Support for one end of a drone's battery, and keeper for the lid's latch.

- Datum: the supports' top plane, under the middle of the stop face toward the battery; x points away from the battery.
- Supports: two M3 inserts at x 12, y ±48.
- Battery: 2.88 kg, 180 mm wide, shared by two such supports. Its end comes to x -1. It lies on a 3 mm foam pad, 32 x 164 mm, centred at x -21. A 16 mm wide strap, centred at x -28, runs round battery and shelf and ties them together. At one of the two supports the battery's socket juts out to x 11, at y 18 to 44 and from height 21.5 up.
- Latch: a 14 mm wide cam swings in under the keeper at height 21, reaches in to x 3.5 and pulls up with up to 50 N.
- Landing at 16 g puts about 230 N on this piece.
- Mass matters. 400 a year.

Three jobs meet here: shelf, end stop and keeper. One blank of 1 mm 5052 sheet does all three after laser cutting and bending, with no joints and no tool of its own. The alloy takes the 1.2 mm inside bends.

The shelf reaches 37 mm under the battery, enough for the whole pad. Five windows lighten it. Side tabs stand 0.5 mm off the battery's flanks, and the upright web 1 mm off its end.

The web narrows from 80 to 30 mm and ends in a lip, 10 mm long, whose underside is at 21 mm. The cam bears on it about 7.3 mm from the web: 50 x 7.3 / (30 x 1² / 6) = 73 MPa, well within the sheet.

Ears carry the 4 mm screw holes, wide enough to take up the supports' tolerance. A full 16 g landing may leave the thin shelf bent between ears and pad, so it needs a drop test.

The part in CadQuery (millimetres):

```python
"""Bulkhead. The battery's shelf and end stop; its lip is the latch's keeper. The origin is in its underside, under the face toward the battery."""

import math

import cadquery as cq

LEG_ARMS = (30, 150, 210, 330)
SPAR_SADDLE_R = 134
SPAR_SADDLE_LUG = 22
SHELF_HOLE = 4
LID_TOP = 424.5
DISH_DEPTH = 8
CAM_T = 2
CAM_DROP = 17.5
FLOOR_T = 1
BEND_R = 1.2
DISH_Z = LID_TOP - DISH_DEPTH
BATTERY = (228, 180, 37)
BULKHEAD_Z, BULKHEAD_X, BULKHEAD_W, BULKHEAD_FOOT = 380, 115, 80, 38
FENCE_X, FENCE_W, FENCE_H = 105, 12, 8  # tabs at the battery's sides
LIP_W, LIP_LEN = 30, 10


def facing(at, way, x):
    return cq.Plane(origin=at, xDir=x, normal=way)


def flange(plane, wide, thick, long):
    """A bend and its flange. The bend's axis is Y; the sheet comes from -X above it and turns down."""
    inner, outer = BEND_R, BEND_R + thick
    c = math.sqrt(0.5)
    bent = (
        cq.Workplane("XZ", origin=(0, wide / 2, 0))
        .moveTo(0, inner)
        .lineTo(0, outer)
        .threePointArc((outer * c, outer * c), (outer, 0))
        .lineTo(outer, -long)
        .lineTo(inner, -long)
        .lineTo(inner, 0)
        .threePointArc((inner * c, inner * c), (0, inner))
        .close()
        .extrude(wide)
    )
    return cq.Workplane(obj=bent.val().moved(cq.Location(plane)))


CAM_Z = DISH_Z - CAM_DROP
BULKHEAD_H = CAM_Z + CAM_T - BULKHEAD_Z  # up to the lip's underside, on which the latch's cam bears
BULKHEAD_WEB = (FLOOR_T + BEND_R, BULKHEAD_H - BEND_R)
ARM = math.radians(LEG_ARMS[0])
BULKHEAD_SCREW = (
    SPAR_SADDLE_R * math.cos(ARM) + SPAR_SADDLE_LUG * math.sin(ARM) - BULKHEAD_X,
    SPAR_SADDLE_R * math.sin(ARM) - SPAR_SADDLE_LUG * math.cos(ARM),
)
FENCE_Y = BATTERY[1] / 2 + 0.5 - BEND_R  # where the side tabs' bends begin


def bulkhead_web():
    """Across and up, between the two bends."""
    low, high = BULKHEAD_WEB
    half = [(BULKHEAD_W / 2, low), (BULKHEAD_W / 2, low + 7), (LIP_W / 2, high - 3), (LIP_W / 2, high)]
    return cq.Workplane("YZ").polyline(half + [(-u, v) for u, v in half[::-1]]).close().extrude(FLOOR_T)


def bulkhead_foot():
    """The shelf under the battery's end, with an ear over each saddle."""
    x, y = BULKHEAD_SCREW
    ear = BULKHEAD_W / 2 + 1.5
    half = [(-BEND_R, BULKHEAD_W / 2), (-BEND_R - 1.5, BULKHEAD_W / 2), (-BEND_R - 1.5, ear), (x + 5, ear), (x + 5, y + 8), (4, FENCE_Y - 12),
            (-2, FENCE_Y), (-BULKHEAD_FOOT, FENCE_Y)]
    windows = (
        cq.Workplane("XY")
        .pushPoints([(-BULKHEAD_FOOT / 2 - 1, v) for v in (-64, -32, 0, 32, 64)])
        .rect(18, 24)
        .extrude(FLOOR_T)
        .edges("|Z")
        .fillet(5)
    )
    holes = cq.Workplane("XY").pushPoints([(x, -y), (x, y)]).circle(SHELF_HOLE / 2).extrude(FLOOR_T)
    return (
        cq.Workplane("XY")
        .polyline(half + [(u, -v) for u, v in half[::-1]])
        .close()
        .extrude(FLOOR_T)
        .cut(windows)
        .cut(holes)
    )


bulkhead = (
    bulkhead_foot()
    .union(flange(facing((-BEND_R, 0, BULKHEAD_WEB[0]), (0, 0, -1), (1, 0, 0)), BULKHEAD_W, FLOOR_T, 1))
    .union(bulkhead_web())
    .union(flange(facing((FLOOR_T + BEND_R, 0, BULKHEAD_WEB[1]), (-1, 0, 0), (0, 0, 1)), LIP_W, FLOOR_T, LIP_LEN))
)
for side in (-1, 1):
    fence = facing((FENCE_X - BULKHEAD_X, side * FENCE_Y, BULKHEAD_WEB[0]), (0, 0, -1), (0, side, 0))
    bulkhead = bulkhead.union(flange(fence, FENCE_W, FLOOR_T, FENCE_H))

result = bulkhead
```
